- Upper half of a claw's finger. A matching plate lies 3.8 mm below it, with links and a rubber pad between the two.
- Datum: the first pivot. The second is at (21, −8.5) and the pad's screw at (52.4, −3.1). All three are M3 screws that already stand upright in the lower plate; this one goes on last, under nuts.
- The bottle's axis, with the claw closed, is at (52.4, −36.6). The bottle is 54 mm across there, with a 59 mm ring just above.
- The pad presses with 10 N in use and 29 N at servo stall, along y, shared by both plates.
- The other finger uses the same plate turned over.
- Two a year, for a dry room.

Both faces have to serve, since one plate is turned over for the other hand. That calls for a flat profile with plain holes: 2 mm aluminium, laser-cut and tumbled.

The shape follows the three screws. A bar with 5 mm end radii joins the pivots, then tapers to an 8 mm wide arc centred on the bottle. The arc's inner edge is at 29.5 mm radius, 2.5 mm off the bottle and no further in than the ring, so only rubber touches.

At stall each plate takes 14.5 N, 31.4 mm ahead of the second pivot: 455 N·mm. Even at 8 mm width the section modulus is 2 × 8² / 6 = 21 mm³, so the stress is about 21 MPa.

The holes are 3.4 mm. The plate has to drop over three standing screws at once, and the screws are already located by the lower plate, so laser-cut clearance is good enough.

The part in CadQuery (millimetres):

```python
"""Finger plate."""

import math
import cadquery as cq

SHEET = 2  # bent and flat aluminium
CLEAR = {3: 3.4, 4: 4.5, 5: 5.5, 8: 9}  # clearance holes
MODULE = 2
GEAR_U = 432
TEETH = 14
GEAR_Y = MODULE * TEETH / 2
ARM_L = 32
ARM_ANGLE = 45
IDLER_AT = (21, 5.5)  # the idler link's fixed pivot
LINK_OFFSET = (IDLER_AT[0], IDLER_AT[1] - GEAR_Y)
FINGER_R, JAW_R, JAW_W, JAW_SPAN = 5, 33.5, 8, (66, 118)
BOTTLE_U = 507


def polar(radius, angle, centre=(0, 0)):
    return (
        centre[0] + radius * math.cos(math.radians(angle)),
        centre[1] + radius * math.sin(math.radians(angle)),
    )


def bar(p, rp, q, rq):
    """Two circles and the straight flanks between them."""
    way = math.degrees(math.atan2(q[1] - p[1], q[0] - p[0]))
    open_by = math.degrees(math.acos((rp - rq) / math.dist(p, q)))
    return (
        cq.Workplane("XY")
        .moveTo(*polar(rp, way + open_by, p))
        .threePointArc(polar(rp, way + 180, p), polar(rp, way - open_by, p))
        .lineTo(*polar(rq, way - open_by, q))
        .threePointArc(polar(rq, way, q), polar(rq, way + open_by, q))
        .close()
        .extrude(SHEET)
    )


def arc_slot(centre, radius, span, width):
    """A round-ended slot along an arc."""
    start, end = span
    middle = (start + end) / 2
    inner, outer = radius - width / 2, radius + width / 2
    return (
        cq.Workplane("XY")
        .moveTo(*polar(outer, start, centre))
        .threePointArc(polar(outer, middle, centre), polar(outer, end, centre))
        .threePointArc(
            polar(width / 2, end + 90, polar(radius, end, centre)),
            polar(inner, end, centre),
        )
        .threePointArc(polar(inner, middle, centre), polar(inner, start, centre))
        .threePointArc(
            polar(width / 2, start - 90, polar(radius, start, centre)),
            polar(outer, start, centre),
        )
        .close()
        .extrude(SHEET)
    )


ELBOW = polar(ARM_L, ARM_ANGLE, (0, GEAR_Y))  # the far finger's first pivot, from the gears' middle
JAW_CENTRE = (BOTTLE_U - GEAR_U - ELBOW[0], -ELBOW[1])  # the bottle's axis, from that pivot
PAD_SCREW = (JAW_CENTRE[0], JAW_CENTRE[1] + JAW_R)
FINGER_HOLES = [(0, 0), LINK_OFFSET, PAD_SCREW]
hole = CLEAR[3]

knee = polar(JAW_R, JAW_SPAN[1], JAW_CENTRE)
plate = (
    bar((0, 0), FINGER_R, LINK_OFFSET, FINGER_R)
    .union(bar(LINK_OFFSET, FINGER_R, knee, JAW_W / 2))
    .union(arc_slot(JAW_CENTRE, JAW_R, JAW_SPAN, JAW_W))
    .faces(">Z")
    .workplane(origin=(0, 0, SHEET))
    .pushPoints(FINGER_HOLES)
    .hole(hole)
)

result = plate
```
